A small locking lever rocks between the two walls of a handle and needs its pin. The walls are 1.21 mm thick, 7.66 mm apart inside and 10.08 mm over their outer faces. The lever is 7.3 mm wide with a 2.0 mm bore. You may choose the holes in the walls.

Two things to watch. Blades swing past only 0.3 mm outside each wall. And screws nearby draw the walls together to set the friction of a stack of tools, so the pin must not hold the walls apart or clamp them itself. The lever loads the pin crosswise with 375 N, shared by both walls. It is exposed to rain and salt, and it is never taken out. Two per tool make 60,000 a year.

The pin is fixed in one wall only. A 2.4 mm tail passes through that wall and is set in a countersink, with the shoulder of the 3.0 mm shank against the wall's inner face. At the other end a 3.5 mm head lies loose in a countersink, so the second wall can move as the screws are set. The holes are 2.5 mm for the tail and 3.1 mm for the shank, countersunk at 90° to 3.5 mm for the tail and 3.7 mm for the head.

Both ends are domed by 0.2 mm, inside the 0.3 mm that the blades leave.

Each wall takes about 188 N. The tail carries 188 / 4.52 mm² = 42 MPa in shear. Bending of the shank is worse, and sets its size: with the load spread over the lever and the walls, and a gap of 0.18 mm on each side of the lever, it is 375 × (7.3 + 4 × 0.18 + 2 × 1.21) / 8 = 489 N·mm. A 1.9 mm shank would fit the lever's 2.0 mm bore, but 489 / 0.673 mm³ = 727 MPa would bend it, as soft 304 yields at about 205 MPa. The 3.0 mm shank sees 489 / 2.65 mm³ = 185 MPa.

This asks two things of the neighbours. The lever's designer is asked to open its bore from 2.0 to 3.1 mm. The lever keeps 0.55 mm beside its bore at the thinnest, where half the load makes 188 / (0.55 × 7.3) = 47 MPa. The shank has 0.1 mm of play in the lever's bore. The walls' edge runs 2.1 mm from the pin's centre and would leave only 0.25 mm beside the larger countersink, so the designer of the walls is asked to let it out by 0.6 mm there, which leaves 0.85 mm.

Cold heading makes the head and shoulder without chips. I choose 304 because it resists salt and its tail can be set without splitting; it is blackened.

The model, in CadQuery:

```python
"""Lever pin."""

import cadquery as cq

FRAME_T = 1.21
OPENER_T = 1.9
DRIVER_T = 2.66
SHIM_T = 0.3
CHANNEL = 2 * OPENER_T + DRIVER_T + 4 * SHIM_T
WALL_IN = CHANNEL / 2
WALL_OUT = WALL_IN + FRAME_T
RIVET_PLAY = 0.1
LEVER_PIN = (2.5, 3.5)
PIN_BORE, PIN_HEAD, PIN_CROWN = 3.1, 3.5, 0.2  # the pin's tail is riveted in one wall and its head floats in the other's countersink, which leaves the walls free to follow the screws nearby


def shank(hole):
    return (hole - RIVET_PLAY) / 2


def crown(r, z, rise):
    return [(r * step, z + rise * (1 - step ** 2)) for step in (1, 0.75, 0.4, 0)]


PIN_R = shank(PIN_BORE)
LEVER_PIN_TOP = [
    (shank(LEVER_PIN[0]), FRAME_T),
    (PIN_R, FRAME_T),
    (PIN_R, 2 * WALL_OUT - PIN_HEAD / 2 + PIN_R),
    *crown(PIN_HEAD / 2, 2 * WALL_OUT, PIN_CROWN),
]

hole, head = LEVER_PIN
profile = [
    *reversed(crown(head / 2, 0, -PIN_CROWN)),
    (shank(hole), head / 2 - shank(hole)),
    *LEVER_PIN_TOP,
]

result = cq.Workplane("XZ").polyline(profile).close().revolve(360, (0, 0), (0, 1))
```
